The block joins cylinder, valves and air vent in a hand-pumped reagent dispenser. Heights run up from its underside.

- 0: rests on an adapter's rim, 36 mm inside. A union nut (recess 42 mm, hole 35.4 mm) presses down at 3.5 mm; slack, it lets the block turn.
- 5.9 mm: a housing sits on a shoulder and grips a 32 mm body. Its key, 2.5 mm wide, lies 90° from the outlet.
- Valve cartridges, thread 12 x 1, land on flat floors 9.5 mm deep: inlet below, on the axis; outlet in front, at 21 mm.
- 17 mm, at the back: vent port, thread 6 x 1, for the bottle's air.
- 29 mm: floor for piston and glass cylinder, 14.8 mm outside, also held from above.
- 54 mm: a guard's foot, clamped by a ring threaded 32 x 1.5.

Loads: 2 bar; 40 N jerk upwards. Acids, bleach, ethanol; steam at 121 °C. 20,000 yearly.

Every reagent passes through this block, and it must also seal against glass and turn under a nut. PTFE suits the liquids and slides well. It does not flow into a mould, so the block is turned from rod, then cross-bored and tapped.

The glass goes 25 mm deep into a 14.7 mm bore, 0.1 mm tight. PTFE creeps, so steam will slacken that fit; the hold from above then keeps the glass on the floor.

Passages are 2.5 mm wide, so only about 33 µL of air can sit above the outlet's (4.9 mm² x 6.75 mm).

Air comes in at the back and goes down a 2 mm hole, 9.3 mm from the axis. That leaves 2.3 mm of wall to the inlet's thread, and the hole opens inside the adapter's rim.

The flange is 41.5 mm across, to turn freely in the nut. The keyway is open at the top, where the housing slides on.

The part in FreeCAD (millimetres):

```python
"""Valve block."""

import FreeCAD as App
import Part
from FreeCAD import Vector

GRIP = 0.1  # interference of the press fits
BLOCK_THREAD = (32, 1.5)
PORT_THREAD = (12, 1)
VENT_THREAD = (6, 1)
KEY_W = 2.5
KEY_DEPTH = 2
BLOCK_H, BLOCK_THREAD_L, RELIEF_W, RELIEF_D = 54, 10, 3, 29.6
FLANGE_D, FLANGE_H, JOURNAL_D, JOURNAL_H = 41.5, 3.5, 35, 5.9  # the flange passes the crests of the union nut's GL45 thread, 42.3 across
PORT_D, PORT_DEPTH, PORT_THREAD_L = 11, 9.5, 8
PASSAGE_D, OUTLET_H, FLOOR_H = 2.5, 21, 29  # so narrow that the liquid drives air ahead of it
VENT_D, VENT_X, VENT_H, VENT_TAP_L, VENT_DRILL_L = 2, 9.3, 17, 5.5, 8
GLASS_SEAT_D = 14.8


def half_section(*points):
    """Half the section of a round piece, from (radius, height)."""
    corners = [Vector(x, 0, z) for x, z in points]
    return Part.Face(Part.makePolygon(corners + corners[:1]))


r, thread_from = BLOCK_THREAD[0] / 2, BLOCK_H - BLOCK_THREAD_L
origin, axis_x, axis_z = Vector(0, 0, 0), Vector(1, 0, 0), Vector(0, 0, 1)
inlet, outlet = (origin, axis_z), (Vector(-r, 0, OUTLET_H), axis_x)

block = half_section((0, 0), (FLANGE_D / 2, 0), (FLANGE_D / 2, FLANGE_H), (JOURNAL_D / 2, FLANGE_H), (JOURNAL_D / 2, JOURNAL_H), (r, JOURNAL_H),
                     (r, thread_from - RELIEF_W), (RELIEF_D / 2, thread_from - RELIEF_W), (RELIEF_D / 2, thread_from), (r, thread_from),
                     (r, BLOCK_H - 1), (r - 1, BLOCK_H), (0, BLOCK_H)).revolve(origin, axis_z, 360)
seat = (GLASS_SEAT_D - GRIP) / 2
block = block.cut(half_section((0, FLOOR_H), (seat, FLOOR_H), (seat, BLOCK_H - 1), (seat + 0.5, BLOCK_H), (0, BLOCK_H)).revolve(origin, axis_z, 360))
for place, direction in (inlet, outlet):
    block = block.cut(Part.makeCylinder(PORT_D / 2, PORT_DEPTH, place, direction))
    block = block.cut(Part.makeCylinder(PORT_THREAD[0] / 2, PORT_THREAD_L, place, direction))
block = block.cut(Part.makeCylinder(PASSAGE_D / 2, FLOOR_H))
block = block.cut(Part.makeCylinder(PASSAGE_D / 2, r, *outlet))
block = block.cut(Part.makeCylinder(VENT_D / 2, VENT_H, Vector(VENT_X, 0, 0)))
vent = (Vector(r, 0, VENT_H), Vector(-1, 0, 0))
block = block.cut(Part.makeCylinder((VENT_THREAD[0] - VENT_THREAD[1]) / 2, VENT_DRILL_L, *vent))
block = block.cut(Part.makeCylinder(VENT_THREAD[0] / 2, VENT_TAP_L, *vent))

# Keyway for the housing
key_y = r - KEY_DEPTH
left, right = Vector(-KEY_W / 2, key_y, JOURNAL_H), Vector(KEY_W / 2, key_y, JOURNAL_H)
rise = Vector(0, 0, BLOCK_H)
round_end = Part.Arc(left, Vector(0, key_y, JOURNAL_H - KEY_W / 2), right).toShape()
sides = Part.makePolygon([right, right + rise, left + rise, left])
keyway = Part.Face(Part.Wire([round_end] + sides.Edges)).extrude(Vector(0, r, 0))
block = block.cut(keyway)

result = block.removeSplitter()
Part.show(result)
```
